Design the lid of a robot's food cabinet. The cabinet is 468 wide and 428 deep outside, with 55 mm corners, and its doors swing open just under the lid. Panels and doors end at one height.

Four steel brackets carry the lid at (±90, ±187) from the centre, with M4 nuts in them. Their tops stand 12.8 mm above the panels' edge, and that gap shouldn't show from the side. In front, the neck of the robot's head rises 214.3 mm from the centre, with a flat back 104 mm wide, and the head above it leans about 11 mm over the lid, so the lid has to be slid in from the rear.

People put a tray down on it, about 50 N. Hot dishes steam below, and it is wiped with wet cloths several times an evening. We build 1,000 a year, and there is little money for large tools.

This is a shallow tray turned upside down, with no bosses or ribs, so vacuum forming suits it: ABS sheet over a low-cost form, then a trimmed edge and four drilled holes.

The outline follows the cabinet, 468 x 428 with 55 mm corners, so the doors end flush under it. The neck stands only 0.3 mm off a straight front edge, though, and 40 degrees of steam heat push that edge out by 0.7 mm, so the two would meet. The front wall is therefore set back 1.5 mm over the middle 140 mm, which leaves 1.8 mm to the neck when cold and 1.1 mm when hot. The rim is 17 mm deep. With the top resting on a 3 mm aluminium sheet on the brackets, that closes the gap to 2 mm above the doors, which can swing without rubbing, also with a tray on the lid. The sides lean in 3 degrees so that the sheet releases, and the upper edge is rounded to 5 mm, which is easy to wipe.

The top stays 3.2 mm thick and the sides, where the sheet stretches most, come to about 3. Holes are 6 mm for M4 screws. Between holes 374 mm apart, ABS grows about 1.2 mm over 40 degrees of steam heat, and the spare 2 mm takes that up.

ABS alone is too limp for a tray. With a 14 mm rim and no sheet, and taken as one beam 374 mm long, rims included (about 4,950 mm4, ABS at 2,200 MPa), the lid sags 5 mm with 50 N in the middle and 3 mm with the load spread, so the rim comes down on the doors. That is why the aluminium sheet lies under the top, 450 x 410 x 3 mm with 50 mm corners and the same four holes. By the same sum the sheet alone sags 0.8 mm with 50 N in the middle, which leaves 1.2 mm above the doors. It is a piece of its own, cut flat without a tool, and adds 1.5 kg. The screws are M4 x 12, to reach the nuts through lid and sheet.

The part in CadQuery (millimetres):

```python
"""Roof. The rim's lower edge lies on z = 0, 2 mm above the panels' edge; the robot's front is at -y."""

import math
import cadquery as cq

CORNERS = ((1, -1), (-1, -1), (1, 1), (-1, 1))  # front left, front right, rear left, rear right
SHELL_T = 3
SKIRT_SLACK = 6  # screw holes with room for heat
RIM_DRAFT = 3
COLUMN_T = 26
COLUMN_Y = 227
COLUMN_IN = COLUMN_Y - COLUMN_T / 2
PANE_T, CABINET_W, CABINET_R = 4, 468, 55
CABINET_TOP = 1146
ROOF_TOP = 1165  # the brackets' tops at 1158.8, a 3 mm aluminium sheet on them, and the lid's own top
ROOF_T = 3.2
ROOF_EDGE_R = 5
NECK_RECESS = (140, 1.5)  # width and depth: the front wall's middle is set back, clear of the neck in the heat
ROOF_BRACKET_X = 90
ROOF_SCREW_OFF = 23


def tan(degrees):
    return math.tan(math.radians(degrees))


def four(x, y, y0=0):
    return [(sx * x, y0 + sy * y) for sx, sy in CORNERS]


def rounded(width, length, radius, z=0):
    outline = cq.Sketch().rect(width, length).vertices().fillet(radius)
    return outline.moved(cq.Location(cq.Vector(0, 0, z)))


def slab(width, length, radius, height, draft, edge_r):
    """A drafted block on z = 0 with a rounded top edge: the outside or the room of a shallow shell."""
    narrow = height * tan(draft)
    return (
        cq.Workplane("XY")
        .placeSketch(
            rounded(width, length, radius),
            rounded(width - 2 * narrow, length - 2 * narrow, radius - narrow, height),
        )
        .loft(ruled=True)
        .faces(">Z")
        .edges()
        .fillet(edge_r)
    )


ROOF_Z = CABINET_TOP + 2


def roof_body(wall=0, below=0):
    inset = wall - below * tan(RIM_DRAFT)
    block = slab(CABINET_W - 2 * inset, 2 * (COLUMN_IN - inset), CABINET_R - inset, ROOF_TOP - wall - ROOF_Z + below, RIM_DRAFT, ROOF_EDGE_R - wall)
    width, depth = NECK_RECESS
    half, levels = width / 2 + wall / 4, []
    for z in (-2, ROOF_TOP - ROOF_Z + 1):  # the recess leans in with the wall, so that the sheet releases
        floor = wall + depth - COLUMN_IN + z * tan(RIM_DRAFT)
        level = cq.Sketch().polygon([
            (half, floor),
            (-half, floor),
            (-half - 6 * depth, floor - 3 * depth),
            (half + 6 * depth, floor - 3 * depth),
            (half, floor),
        ])
        levels.append(level.moved(cq.Location(cq.Vector(0, 0, z))))
    recess = cq.Workplane("XY").placeSketch(*levels).loft(ruled=True)
    return block.translate((0, 0, -below)).cut(recess)


def roof_screws():
    return four(ROOF_BRACKET_X, COLUMN_IN - PANE_T - ROOF_SCREW_OFF)


outside, room = roof_body(), roof_body(SHELL_T, 1).translate((0, 0, SHELL_T - ROOF_T))  # the sheet thins most in the sides
roof = (
    outside.cut(room)
    .copyWorkplane(cq.Workplane("XY", origin=(0, 0, ROOF_TOP - ROOF_Z)))
    .pushPoints(roof_screws())
    .hole(SKIRT_SLACK)
)

result = roof
```
